Please design the distance piece on the spindle of a grinder's rotary table. A locknut below the belt pulley clamps pulley, distance piece and bearing inner ring against the spindle's shoulder. The piece also has to carry the target for the table's position sensor.

Measured upward from the pulley's top face:
- The bearing's inner ring begins at 79 mm. It has a 100 mm bore with a 1 mm chamfer, and is 125 mm outside.
- The spindle between them is 94.96 mm across.
- From 37 mm up, the piece turns inside a fixed bore of 134 mm.
- The sensor looks at the spindle from the side, 14 mm up, with its nose 67.5 mm from the axis. It needs one steel target per turn, 1.5 mm from its nose, and the fitter must be able to choose the target's angle.

The pulley's torque goes through its own key. Speed is 23 rpm, in a closed, greasy space. 180 a year.

A plain sleeve, 79 mm long, fills the gap from pulley to bearing. It is turned from C45 tube and blackened. Both ends are faced, because a face out of square would tilt the bearing ring when the nut is tightened.

The bore is 95.2 mm, a loose fit on the spindle. With no key, the sleeve can be turned until the target passes at the right angle, and the nut then holds it there.

The target is the head of an M8 socket screw, 8 mm high. With the 1.5 mm gap that sets the sleeve's radius: 67.5 - 1.5 - 8 = 58 mm, so 116 mm outside. This leaves 9 mm to the fixed bore. The wall is 10.4 mm thick, so a 10 mm screw stops short of the spindle.

Inside the chamfers the sleeve bears on the ring from 102 to 114 mm, about 2000 mm². Each 10 kN of nut force puts only 5 MPa there.

The model, in CadQuery:

```python
"""Spacer sleeve. It carries the locknut's force from the pulley to the bearing's inner ring, and the index screw."""

import cadquery as cq

BEARING_Z = 935
HUB_D, SLEEVE_D = 95, 116
PULLEY_Z, PULLEY_W = 820, 36
INDEX_Z = 870

foot = PULLEY_Z + PULLEY_W
sleeve = (
    cq.Workplane("XY")
    .circle(SLEEVE_D / 2)
    .circle((HUB_D + 0.2) / 2)
    .extrude(BEARING_Z - foot)
    .faces("|Z")
    .edges()
    .chamfer(1)
)
index_hole = cq.Workplane("YZ").center(0, INDEX_Z - foot).circle(8 / 2).extrude(SLEEVE_D)

result = sleeve.cut(index_hole)
```
